The plate holds the servo that drives an X-ray column along its floor rack. Datum: the pinion's axis, on the outer face of the trolley's upright side plate.

- Servo: 3.3 kg, spigot 50 across and 3 long, four M5 threads on a 49.5 square. It sits outside; the pinion (module 2, 20 teeth) points inward.
- Side plate: a 50 mm hole on the axis, and M6 threads at (-45, -23), (-45, 44) and (45, 44), x along the rail and z up.
- The rack lies below the pinion. Tooth play must be set on site, by at least 1 mm up or down.
- Tooth force: 1200 N peak along the rail.
- Room: 47 down to the floor, 58 up to the trolley's deck.
- Servo and pinion go on as one unit from outside.
- 120 a year, dry room.

Setting the mesh on site decides the shape. The three M6 holes are upright slots with 3 mm between end centres, so the plate with its servo slides 1.5 mm either way and is then clamped. At about 8 kN a screw and 0.15 friction, the clamp holds 3.6 kN. Each head needs a hard washer, 12 mm across: bare, it would bear on only about 15 mm² beside the slot, at over 500 N/mm², and sink into the plate. The teeth push with 1200 N along and 440 N upward, 1.28 kN together. They do so 42 mm below the middle of the three screws, which adds a twist: the worst screw carries about 0.7 kN of the 1.2 kN that it can hold.

It is a flat job, so I laser-cut it from 6.35 mm S235. The central hole is 50.3 mm and centres the servo's spigot. The servo's M5 screws enter from the inner side. They are countersunk, because that face lies flat on the trolley's side plate.

The outline is 110 x 87 mm, from 33 below the axis to 54 above. That leaves 14 mm over the floor and 4 mm under the deck.

The part in build123d (millimetres):

```python
"""Travel motor plate."""

import math
from functools import cache
from itertools import product as grid
from typing import NamedTuple
from build123d import *

PLATE = 6.35
CORNER_R = 3  # of cut plates
CLEAR = {3: 3.4, 3.5: 4, 4: 4.5, 5: 5.5, 6: 6.6, 8: 9, 10: 11}  # ISO 273
SINK = 2.24  # ISO 10642 head, in diameters
LARGE_PILOT = 50
LARGE_HOLES = 49.5
MOTOR_PLATE, MOTOR_PLATE_HOLES, MESH_SLOT = (55, -33, 54), ((-45, -23), (-45, 44), (45, 44)), 3  # from the pinion's axis
X = Vector(1, 0, 0)
Y = Vector(0, 1, 0)
CUT = Mode.SUBTRACT
FROM_BASE = (Align.CENTER, Align.CENTER, Align.MIN)


def upright(y):
    """Sketch plane (x, z); it extrudes toward -y."""
    return Plane.XZ.offset(-y)


def corners(a, b):
    return list(grid((-a, a), (-b, b)))


def aim(point, way):
    """A place whose z axis points along way."""
    return Location(Plane(point, x_dir=Y if abs(way.X) > 0.9 else (X - way * way.X).normalized(), z_dir=way))


def blend(before, corner, after, radius):
    """Start, middle and end of the arc that rounds a corner."""
    a, b = (before - corner).normalized(), (after - corner).normalized()
    half = math.radians(a.get_angle(b)) / 2
    reach = radius / math.tan(half)
    return corner + a * reach, corner + (a + b).normalized() * radius * (1 / math.sin(half) - 1), corner + b * reach


def trace(points, closed):
    """Lines and arcs through corners (u, v) or (u, v, radius)."""
    at, stops = [Vector(*p[:2]) for p in points], []
    for k, p in enumerate(points):
        stops.append(blend(at[k - 1], at[k], at[(k + 1) % len(at)], p[2]) if p[2:] and p[2] else (at[k],))
    if all(len(stop) == 1 for stop in stops):
        return Wire.make_polygon(at, close=closed)
    with BuildLine() as line:
        for k, stop in enumerate(stops):
            if len(stop) > 1:
                ThreePointArc(*stop)
            after = stops[(k + 1) % len(stops)][0]
            if (closed or k + 1 < len(stops)) and (after - stop[-1]).length > 1e-4:
                Line(stop[-1], after)
    return line.wire()


def outline(*points):
    """A face inside corners (u, v) or (u, v, radius)."""
    area = sum(a[0] * b[1] - b[0] * a[1] for a, b in zip(points, points[1:] + points[:1]))
    return Face(trace(points if area > 0 else points[::-1], True))


def span(u0, u1, v0, v1, radius=0):
    return outline((u0, v0, radius), (u1, v0, radius), (u1, v1, radius), (u0, v1, radius))


class Screws(NamedTuple):
    """Like screws. Each place lies under a head, the shank along its -z. The thread starts after grip and runs through wall, or is blind."""

    kind: str
    d: float
    length: float
    grip: float
    wall: float
    places: list

    @property
    def name(self):
        if self[:2] in NUT_SIZES:
            return f"{self.kind} M{self.d}"
        return f"{self.kind} M{self.d}x{self.length}".replace("Tapping screw M", "Tapping screw ")

    def at(self, *frames):
        return self._replace(places=[frame * place for frame in frames for place in self.places])

    def within(self, frame):
        return self.at(frame.inverse())

    def only(self, *which):
        return self._replace(places=[self.places[k] for k in which])

    def __add__(self, other):
        return self._replace(places=self.places + other.places)


SUNK = "Countersunk screw"
HEX_NUT, THIN_NUT, NYLON_NUT = "Nut", "Thin nut", "Nylon nut"
NUT_SIZES = {(HEX_NUT, 8): (13, 6.8), (THIN_NUT, 5): (8, 2.5), (THIN_NUT, 8): (13, 4), (THIN_NUT, 16): (24, 8), (THIN_NUT, 20): (30, 10), (NYLON_NUT, 5): (8, 6.2), (NYLON_NUT, 6): (10, 7)}  # flats, height


def screws(kind, d, length, grip, wall, way, points):
    return Screws(kind, d, length, grip, wall, [aim(p, -way) for p in points])


def down(depth):
    return Pos(0, 0, -depth) * Rot(180, 0, 0)


def clearance(*patterns):
    """Plain or countersunk holes for the patterns' shanks."""
    for s in patterns:
        with Locations(*(p * down(-1) for p in s.places)):
            Cylinder(CLEAR[s.d] / 2, s.grip + 1, align=FROM_BASE, mode=CUT)
        if s.kind == SUNK:
            with Locations(*(p * down(0) for p in s.places)):
                Cone(SINK * s.d / 2, CLEAR[s.d] / 2, (SINK * s.d - CLEAR[s.d]) / 2, align=FROM_BASE, mode=CUT)


def on_face(points, y):
    return [(x, y, z) for x, z in points]


TRAVEL_MOTOR_SCREWS = screws(SUNK, 5, 16, PLATE, 11, Y, on_face(corners(LARGE_HOLES / 2, LARGE_HOLES / 2), -PLATE))


@cache
def make_travel_motor_plate():
    """Goes on from behind with servo and pinion, and slides in its slots to set the mesh.

    The origin is the pinion's axis on the servo's face, 6.35 outside the trolley's side plate; y points outward.
    """
    half, low, high = MOTOR_PLATE
    with BuildPart() as plate:
        with BuildSketch(upright(0)):
            add(span(-half, half, low, high, CORNER_R))
            Circle(LARGE_PILOT / 2 + 0.15, mode=CUT)
            with Locations(*MOTOR_PLATE_HOLES):
                SlotCenterToCenter(MESH_SLOT, CLEAR[6], 90, mode=CUT)
        extrude(amount=PLATE)
        clearance(TRAVEL_MOTOR_SCREWS)
    return plate.part


result = make_travel_motor_plate()
```
